A welding robot stands on a steel pedestal, and this part ties the pedestal to a concrete floor with four 20 mm anchors. Measured from the pedestal's axis, a 220 mm square hollow section with 8 mm walls is welded on centrally, and a 10 mm web stands at the middle of each side, out to 210 mm. A hard stop of the arm tips the joint with about 3 kN m in any direction. The anchors must be drilled and tightened with the pedestal in place; 300 are needed a year.

The tipping moment sets the spread of the anchors. I put them at ±238 mm both ways, in the corners, where the webs leave room for drill and spanner. Tipped squarely, two anchors hold 3,000 / 0.476 = 6.3 kN, or 3.2 kN each; tipped toward a corner, one holds 3,000 / 0.673 = 4.5 kN.

The plate is 550 mm square and 19 mm thick. From the anchors to the column's face is 128 mm, so it bends with 806 N m. Over a section of 550 x 19 mm that is about 24 MPa, and under 30 MPa toward a corner, low for S235, and the webs lower it further.

It is laser-cut from stock plate, a weldable steel that needs no forming. The anchor holes are 22 mm, with a fifth one in the middle, and the corners have a 35 mm radius so nobody catches a foot on them.

CAD program (FreeCAD, mm):

```python
"""Floor plate."""

import FreeCAD as App
import Part
from FreeCAD import Vector

T19 = 19.05


def grid(firsts, seconds):
    return [(a, b) for a in firsts for b in seconds]


def both(half, middle=0):
    return middle - half, middle + half


FLOOR_PLATE, FLOOR_ANCHORS, FLOOR_HOLE = 550, grid(both(238), both(238)), 22
CORNER_RADIUS = 35
thickness = T19

plate = Part.makeBox(FLOOR_PLATE, FLOOR_PLATE, thickness, Vector(-FLOOR_PLATE / 2, -FLOOR_PLATE / 2, 0))
upright = [e for e in plate.Edges if e.BoundBox.ZLength > thickness / 2]
plate = plate.makeFillet(CORNER_RADIUS, upright)

# anchor holes and the round hole in the middle
holes = [
    Part.makeCylinder(FLOOR_HOLE / 2, thickness + 2, Vector(x, y, -1))
    for x, y in [(0, 0)] + FLOOR_ANCHORS
]

result = plate.cut(holes)
Part.show(result)
```
